The arm carries a belt tensioner's pulley and swings 38° on a fixed housing. Datum: pivot axis; z 0 lies 16 mm behind the belt's middle, positive towards the engine. Angles: anticlockwise from the engine, at rest.

- Bush: 29.1 mm across at z 4.8, 31.3 at z 47. Washer: 35.8 mm, 400 N, at z 4.3.
- Damping sleeve: bore 37.2 mm at z 47, widening 1° a side to z 33.
- Spring: coil 43.7 to 56.4 mm, resting at z 4; 6.35 mm leg at -82° to radius 37; 29 N m.
- Bearing: 17 mm bore, 12 wide, rear face z -10.5, axis 45 mm out at -19.5°; 700 N. An M10 bolt from the front clamps it with 20 kN.
- Pulley: 72 mm across inside, rear rim at z -3; its hub, 43.6 mm across, reaches back to z -8.6.
- Housing: rim at z 15, with a stop recess from -29.7° to 38.7°, radius 37.6, 7.7 deep. Parking hole for a 6 mm rod: 46 mm/-48.5°. Two ears for M8 bolts, 45 mm/180° and 48 mm/53°, reach forward to z 11.5, and the bolts' flanged heads, 18 mm across, to z 3.
- Half-inch square bar: 120 N m.
- 100,000 a year.

Boss, spring seat, stop, lugs and bearing spigot all face along one axis, which suits a pressure die casting in aluminium A380. The slot for the spring's leg opens towards the housing, so the die needs no slide.

A shallow cup holds the last coil, and a long boss rises from it for bush and sleeve. A beam, cored out from below, carries the spigot: 16.98 mm across and 11.6 long, 0.4 short of the ring's front face so that the bolt clamps the ring. Behind it a hexagon pocket holds the nut over a 7 mm web.

The stop finger spans 31° and enters the recess by 6.7 mm. The parking lug's hole sits at -86.5°, 38° short of the housing's. The square drive has 8 mm walls, 13.5 mm of height and R0.9 corners against cracking.

Thrust face and spigot are milled, the bolt hole is drilled and the tapered bore is turned, with 0.15 mm of play on the bush.

The model, in FreeCAD:

```python
"""Arm. A shallow cup with the pivot boss, the stop finger, the parking lug, the square drive and the beam that carries the pulley."""

import FreeCAD as App
import Part
from FreeCAD import Vector
from math import acos, asin, atan2, cos, degrees, radians, sin, sqrt, tan

# Heights in the product are above the head of the pulley bolt; the arm's own z 0 lies at ARM_Z
HOUSING_Z = 48.5
ARM_Z = 33.5
BEARING_Z = 11
REACH, ARM_ANGLE = 45, -19.5  # pivot to pulley, with the arm on its free stop
TRAVEL = 38  # free stop to load stop, where the lug's hole meets the parking ear's
CHANNEL_ANGLE = -151
CHANNEL_W = 12.4
LOCK_R = 46
LOCK_ANGLE = -48.5
ROOM_R = 30.2
ROOM_H = 34
STOP_DRAFT = 3
ARM_R, ARM_H, BEAM_Z, LUG_Z, WEB_T = 33, 14, 12, 9, 2.5
LUG_R, LUG_HOLE_D, LUG_DROP = 6.5, 8, 3.5  # the lug is kept short, to end above the belt's track
SLOT_ANGLE, SLOT_W, SLOT_END, CHEEKS_W = -82, 7.6, 38.4, 21  # the spring's black lower leg lies in this slot
PLATFORM_R, PLATFORM_Z, PLATFORM_EDGE, SKIRT_Z, BLEND = 25, -4.5, 1.2, -11.5, 1.5
BEAM = ((-30, -29), (-8.5, -14.8), (8, -7.5), (10.7, 3.2), (-10, 30), (-30, 30))  # from the pulley's axis
BEAM_POSTS, LUG_POSTS = ((10.5, -3.3), (0, 13)), ((-5.7, -39.3), (11.5, -38.2))  # ejector posts
GUSSET, GUSSET_R = ((-17, -17), (-30, -14), (-30, -10.5), (-17, -12)), 34  # from the platform's skirt up to the cup
POST_D, PIN_MARK = 4.6, 0.3
HEX_AF, HEX_TURN = 14.2, 15  # holds the M10 nut
BEAM_CORES = (((-14.5, -9), 3.8), ((-6.2, 15.2), 3.2))  # place and radius
NUT_Z, UNDER_Z, SKIRT_T, SHOULDER_D = -3.5, -7.2, 2.4, 23
DRIVE_R, DRIVE_ANGLE, DRIVE_AF, DRIVE_CORNER, DRIVE_WALL, DRIVE_H = 41, 90, 12.8, 0.9, 8, 13.5  # ISO 1174 1/2 inch square drive, to lever the arm back
HUB_R, BOSS_R, BOSS_DRAFT = 20.4, 19, 1
TRACK_Z, THRUST_Z, THRUST_R = 4, 4.3, 18.4  # seats of spring and friction washer
FINGER_R, FINGER_SPAN, FINGER_H = (30.4, 37), (-30, 1), 21.7  # stop finger
WIRE, COIL_R, COILS, LEG_BEND_R = 6.35, 25, 5, 9.5
SPINDLE_R, TAPER = 13, 1.5  # at the front plate; spindle, bush and bore share the casting's draft
BUSH_T = 1.5
PIVOT_PLAY = 0.15
END_PLAY = 0.5
PLATE_T = 3
WASHER_T = 1.5
SLEEVE_T = 1.5
BEARING_W = 12
SPIGOT_D = 16.98
BOLT_HOLE_D = 10.5
ORIGIN, UP = Vector(0, 0, 0), Vector(0, 0, 1)


def polar(r, angle):
    return Vector(r * cos(radians(angle)), r * sin(radians(angle)), 0)


PULLEY_AT = polar(REACH, ARM_ANGLE)
LUG_ANGLE = LOCK_ANGLE - TRAVEL
LUG_AT = polar(LOCK_R, LUG_ANGLE)
DRIVE_AT = polar(DRIVE_R, DRIVE_ANGLE)
PLATE_Z = ARM_Z + THRUST_Z - WASHER_T - PLATE_T
FLOOR_Z = HOUSING_Z + ROOM_H
BOSS_H = FLOOR_Z - BUSH_T - END_PLAY - ARM_Z
SPIGOT_Z = BEARING_Z + 0.4 - ARM_Z  # in the arm; it ends short of the inner ring's face
SHOULDER_Z = BEARING_Z + BEARING_W - ARM_Z
UPPER_SIDE, LOWER_SIDE = (CHANNEL_W - WIRE) / 2 + 0.08, (SLOT_W - WIRE) / 2 - 0.36
UPPER_LEAD, LOWER_LEAD = (degrees(asin((LEG_BEND_R + side) / (COIL_R + LEG_BEND_R))) for side in (UPPER_SIDE, LOWER_SIDE))
COIL_START = CHANNEL_ANGLE + UPPER_LEAD
COIL_ANGLE = COILS * 360 + SLOT_ANGLE - LOWER_LEAD - COIL_START
SPRING_Z = ARM_Z + TRACK_Z + WIRE / 2
SPRING_H = FLOOR_Z - SLEEVE_T - WIRE / 2 - SPRING_Z
PITCH = SPRING_H * 360 / COIL_ANGLE


def at_height(part, *levels):
    return [e for e in part.Edges if any(abs(e.CenterOfMass.z - z) < 0.01 for z in levels)]


def fused(part, *others):
    """The parts in one, with their flush faces merged."""
    for other in others:
        part = part.fuse(other).removeSplitter()
    return part


def lofted(near, far, z0, z1, edge=0):
    """The near wire at z0, lofted to the far one at z1; edge rounds the far end."""
    solid = Part.makeLoft([near.translated(UP * z0), far.translated(UP * z1)], True, True)
    return solid.makeFillet(edge, at_height(solid, z1)) if edge else solid


def drafted(wire, z0, z1, angle, edge=0):
    """The wire at z0, extruded to z1 and narrowing by the draft angle; edge rounds the far end."""
    inset = abs(z1 - z0) * tan(radians(angle))
    return lofted(wire, wire.makeOffset2D(-inset), z0, z1, edge)


def drafted_outline(outline, sizes, z0, z1, angle, edge=0):
    """A sector or spout of these sizes at z0, narrowing to z1 by the draft angle; edge rounds the far end."""
    inset = abs(z1 - z0) * tan(radians(angle))
    return lofted(outline(*sizes), outline(*sizes, inset), z0, z1, edge)


def cone(r, z0, z1, angle, at=ORIGIN, edge=0):
    """A drafted disc of radius r at z0."""
    h = abs(z1 - z0)
    solid = Part.makeCone(r, r - h * tan(radians(angle)), h, at + UP * z0, Vector(0, 0, z1 - z0))
    return solid.makeFillet(edge, at_height(solid, z1)) if edge else solid


def polygon(points, at=ORIGIN):
    corners = [at + Vector(*p) for p in points]
    return Part.makePolygon(corners + corners[:1])


def arc(at, r, a0, a1):
    """An arc around a point, from one angle to the other."""
    return Part.Arc(at + polar(r, a0), at + polar(r, (a0 + a1) / 2), at + polar(r, a1)).toShape()


def joined(arcs, angle):
    """The arcs, joined by straight lines to a closed wire and turned to the angle."""
    edges = []
    for edge, following in zip(arcs, arcs[1:] + arcs[:1]):
        start = edge.valueAt(edge.LastParameter)
        end = following.valueAt(following.FirstParameter)
        edges.append(edge)
        if start.distanceToPoint(end) > 1e-6:
            edges.append(Part.LineSegment(start, end).toShape())
    return Part.Wire(edges).rotated(ORIGIN, UP, angle)


def plate(wire):
    """A plate of 1 mm below the wire."""
    return Part.Face(wire).extrude(Vector(0, 0, -1))


def discs(places, r, seam):
    """Round plates; the seam is turned to where it lies inside the outline."""
    return [Part.makeCylinder(r, 1, p - UP).rotated(p, UP, seam) for p in places]


def top_wire(part):
    return max(part.Faces, key=lambda f: f.CenterOfMass.z).OuterWire


def blended(part, r):
    """The plate's outline, with its inner corners rounded."""
    return top_wire(part).makeOffset2D(r).makeOffset2D(-r)


def sector(r0, r1, a0, a1, corner, inset=0):
    """A ring's sector with round corners, its outline drawn in by the inset."""
    half = (a1 - a0) / 2
    turn0 = half - degrees(asin(corner / (r0 + corner)))
    turn1 = half - degrees(asin(corner / (r1 - corner)))
    r = corner - inset
    arcs = [
        arc(ORIGIN, r1 - inset, -turn1, turn1),
        arc(polar(r1 - corner, turn1), r, turn1, half + 90),
        arc(polar(r0 + corner, turn0), r, half + 90, turn0 + 180),
        arc(ORIGIN, r0 + inset, turn0, -turn0),
        arc(polar(r0 + corner, -turn0), r, 180 - turn0, 270 - half),
        arc(polar(r1 - corner, -turn1), r, -half - 90, -turn1),
    ]
    return joined(arcs, (a0 + a1) / 2)


def spout(r, reach, width, neck, corner, angle, inset=0):
    """A disc of radius r with a strip out to reach; neck and corner round the strip's root and end."""
    r, reach, y = r - inset, reach - inset, width / 2 - inset
    neck, corner = neck + inset, corner - inset
    x = sqrt((r + neck) ** 2 - (y + neck) ** 2)
    turn = degrees(atan2(y + neck, x))
    arcs = [
        arc(ORIGIN, r, turn, 360 - turn),
        arc(Vector(x, -y - neck, 0), neck, 180 - turn, 90),
        arc(Vector(reach - corner, corner - y, 0), corner, -90, 0),
        arc(Vector(reach - corner, y - corner, 0), corner, 0, 90),
        arc(Vector(x, y + neck, 0), neck, 270, 180 + turn),
    ]
    return joined(arcs, angle)


def strip(r0, r1, width, angle):
    y = width / 2
    return polygon(((r0, -y), (r1, -y), (r1, y), (r0, y))).rotated(ORIGIN, UP, angle)


def spindle_r(z):
    """The tapered spindle, z in the product."""
    return SPINDLE_R + (z - PLATE_Z - PLATE_T) * tan(radians(TAPER))


def bore_r(z):
    """The arm's pivot bore, z in the arm."""
    return spindle_r(ARM_Z + z) + BUSH_T + PIVOT_PLAY / 2


def nearest(part, z, *places):
    """The level edge at z that is nearest to each place."""
    edges = at_height(part, z)
    points = [Part.Vertex(p.x, p.y, z) for p in places]
    return [min(edges, key=lambda e: e.distToShape(point)[0]) for point in points]


def beam_cores():
    """Pockets that core the beam out from below, on both sides of a central rib."""
    back = ARM_ANGLE + 180
    return [
        *(
            drafted_outline(
                sector, (SHOULDER_D / 2 + 1.2, PLATFORM_R - 3.6, *span, 2), UNDER_Z, 0.5, 3, 1
            ).translated(PULLEY_AT)
            for span in ((back - 43, back - 5), (back + 5, back + 58))
        ),
        *(cone(r, UNDER_Z, BEAM_Z - 3, 2.5, PULLEY_AT + Vector(*at), 1) for at, r in BEAM_CORES),
    ]


beam = plate(polygon(BEAM, PULLEY_AT))
beam = beam.makeFillet(3, at_height(beam, -0.5))
beam_posts = [PULLEY_AT + Vector(*post) for post in BEAM_POSTS]
beam = blended(fused(beam, *discs(beam_posts, POST_D / 2 + 0.5, 180)), BLEND + 0.3)

lug = plate(polygon([*LUG_POSTS, (LUG_POSTS[1][0] + 1, -20), (LUG_POSTS[0][0] - 2, -20)]))
lug = lug.makeFillet(3, [e for e in at_height(lug, -0.5) if e.CenterOfMass.y > -21])
lug_end = joined(
    [arc(Vector(LOCK_R, 0, 0), LUG_R, -90, 90), arc(Vector(LOCK_R - 16, 0, 0), LUG_R, 90, 270)], LUG_ANGLE
)
lug_posts = [Vector(*post) for post in LUG_POSTS]
lug = blended(fused(lug, plate(lug_end), *discs(lug_posts, POST_D / 2 + 0.4, 90)), BLEND)

# The web's straight sides run from the lug's round end to the cup
web_r, web_tip = ARM_R - 0.3, LUG_R - 0.3
web_turn = degrees(acos((web_r - web_tip) / LOCK_R))
tip_at = Vector(LOCK_R, 0, 0)
web_sides = Part.makePolygon(
    [
        tip_at + polar(web_tip, web_turn),
        polar(web_r, web_turn),
        ORIGIN,
        polar(web_r, -web_turn),
        tip_at + polar(web_tip, -web_turn),
    ]
)
web = Part.Wire([*web_sides.Edges, arc(tip_at, web_tip, -web_turn, web_turn)]).rotated(ORIGIN, UP, LUG_ANGLE)

track = drafted_outline(spout, (ROOM_R, SLOT_END, SLOT_W, 3.4, 1.5, SLOT_ANGLE), ARM_H, TRACK_Z, 3)
track = track.cut(cone(HUB_R, ARM_H, TRACK_Z, -3))
track = track.makeFillet(0.8, at_height(track, TRACK_Z))

skirt = cone(PLATFORM_R - SKIRT_T, SKIRT_Z, UNDER_Z, 5, PULLEY_AT)
skirt = skirt.cut(cone(SHOULDER_D / 2, SKIRT_Z, UNDER_Z, -5, PULLEY_AT))
skirt = skirt.makeFillet(0.8, at_height(skirt, UNDER_Z))

# Nut pocket and square drive are drawn at their wide ends
hex_af = HEX_AF + 2 * (BEAM_Z - NUT_Z) * tan(radians(1))
pocket = polygon([polar(hex_af / 2 / cos(radians(30)), HEX_TURN + 60 * i) for i in range(6)], PULLEY_AT)
drive_lug = (
    ARM_R - 0.5,
    DRIVE_R + DRIVE_AF / 2 + DRIVE_WALL,
    DRIVE_AF + 2 * DRIVE_WALL,
    DRIVE_WALL + 1,
    DRIVE_WALL + 1,
    DRIVE_ANGLE,
)
flare = DRIVE_H / 2 * tan(radians(1))
flat = DRIVE_AF / 2 - DRIVE_CORNER
drive = polygon(((-flat, -flat), (flat, -flat), (flat, flat), (-flat, flat)), DRIVE_AT)
drive = drive.makeOffset2D(DRIVE_CORNER + flare)
rib = polygon(GUSSET, PULLEY_AT)
gusset = fused(drafted(rib, 0, WEB_T - 0.5, 3), drafted(rib, 0, SKIRT_Z, 2)).common(
    Part.makeCone(PLATFORM_R - 1, GUSSET_R, WEB_T - SKIRT_Z, PULLEY_AT + UP * (SKIRT_Z + 0.5), UP)
)

# Beam on its round platform
arm = fused(drafted(beam, PLATFORM_Z, BEAM_Z, 1.5), cone(2 * PLATFORM_R, PLATFORM_Z, SKIRT_Z, 1, PULLEY_AT))
arm = arm.makeFillet(BLEND, [e for e in at_height(arm, PLATFORM_Z) if e.Length < 4 * PLATFORM_R])
arm = arm.common(
    cone(PLATFORM_R, 0, BEAM_Z + 1, 1.5, PULLEY_AT).fuse(cone(PLATFORM_R, 0, SKIRT_Z, 2, PULLEY_AT))
)
rim = [
    e
    for e in at_height(arm, PLATFORM_Z)
    if isinstance(e.Curve, Part.Circle) and e.Curve.Radius > PLATFORM_R - 1
]
arm = arm.makeFillet(PLATFORM_EDGE, rim)
arm = arm.makeFillet(0.5, at_height(arm, BEAM_Z, SKIRT_Z))

# Cup, webs, parking lug and the slot's cheeks
arm = fused(
    arm,
    cone(ARM_R, 0, ARM_H, 1.5),
    drafted(web, 0, WEB_T, 3, 0.8),
    drafted(lug, 0, LUG_Z, 2, 0.6),
    cone(LUG_R - 0.1, 0, -LUG_DROP, 2, LUG_AT, 0.6),
    drafted(strip(ROOM_R - 2, ARM_R + 0.3, CHEEKS_W, SLOT_ANGLE), 0, ARM_H, 1.5),
)
arm = arm.makeFillet(
    1.2, nearest(arm, WEB_T, Vector(-6.2, -34.2, 0), Vector(11.7, -33.2, 0))
)  # along both sides of the lug
arm = arm.makeFillet(1.2, nearest(arm, WEB_T, polar(ARM_R, LUG_ANGLE - 27)))

# Gusset, the square drive's lug, stop finger and ejector marks
arm = fused(
    arm,
    gusset,
    drafted_outline(spout, drive_lug, 0, DRIVE_H, 2, 0.8),
    drafted_outline(sector, (*FINGER_R, *FINGER_SPAN, 1.2), BEAM_Z, FINGER_H, STOP_DRAFT, 0.5),
)
for post in lug_posts:
    arm = fused(arm, cone(POST_D / 2 - 0.5, LUG_Z, LUG_Z + PIN_MARK, 10, post))
for post in beam_posts:
    arm = fused(arm, cone(POST_D / 2 - 0.5, BEAM_Z, BEAM_Z + PIN_MARK, 10, post))

# Spring track with two pads under the last coil, and the pivot boss
arm = arm.cut(track)
for back in (120, 240):
    angle = COIL_START + COIL_ANGLE - back
    r0, r1 = HUB_R - 1, ROOM_R + 1.5  # the pad's ends lie inside the track's walls
    pad = polygon([polar(r0, angle - 10), polar(r1, angle - 10), polar(r1, angle + 2), polar(r0, angle + 2)])
    arm = fused(arm, drafted(pad, TRACK_Z, TRACK_Z + PITCH * back / 360, 3, 0.8))
arm = fused(arm, cone(HUB_R, ARM_H, ARM_H + 6, 15), cone(BOSS_R, ARM_H, BOSS_H, BOSS_DRAFT, edge=0.8))

# Underside: friction washer's seat, skirt and the spigot for bearing 6203
arm = arm.cut(cone(THRUST_R, THRUST_Z, 0, -4))
arm = arm.cut(skirt)
arm = arm.cut(cone(SHOULDER_D / 2 + 1, SKIRT_Z, SHOULDER_Z, 5, PULLEY_AT))
for core in beam_cores():
    arm = arm.cut(core)
spigot_at = PULLEY_AT + UP * SPIGOT_Z
arm = fused(arm, Part.makeCylinder(SPIGOT_D / 2, SHOULDER_Z - SPIGOT_Z, spigot_at))
arm = arm.cut(Part.makeCylinder(BOLT_HOLE_D / 2, NUT_Z - SPIGOT_Z, spigot_at))

# Nut pocket, square drive, parking hole and pivot bore
arm = arm.cut(drafted(pocket, BEAM_Z, NUT_Z, 1))
arm = arm.cut(drafted(drive, 0, DRIVE_H / 2, 1).fuse(drafted(drive, DRIVE_H, DRIVE_H / 2, 1)))
arm = arm.cut(cone(LUG_HOLE_D / 2, LUG_Z, -LUG_DROP, 2, LUG_AT))
arm = arm.makeFillet(0.5, nearest(arm, LUG_Z, LUG_AT))
arm = arm.cut(cone(bore_r(0), 0, BOSS_H, -TAPER))

result = arm
Part.show(result)
```
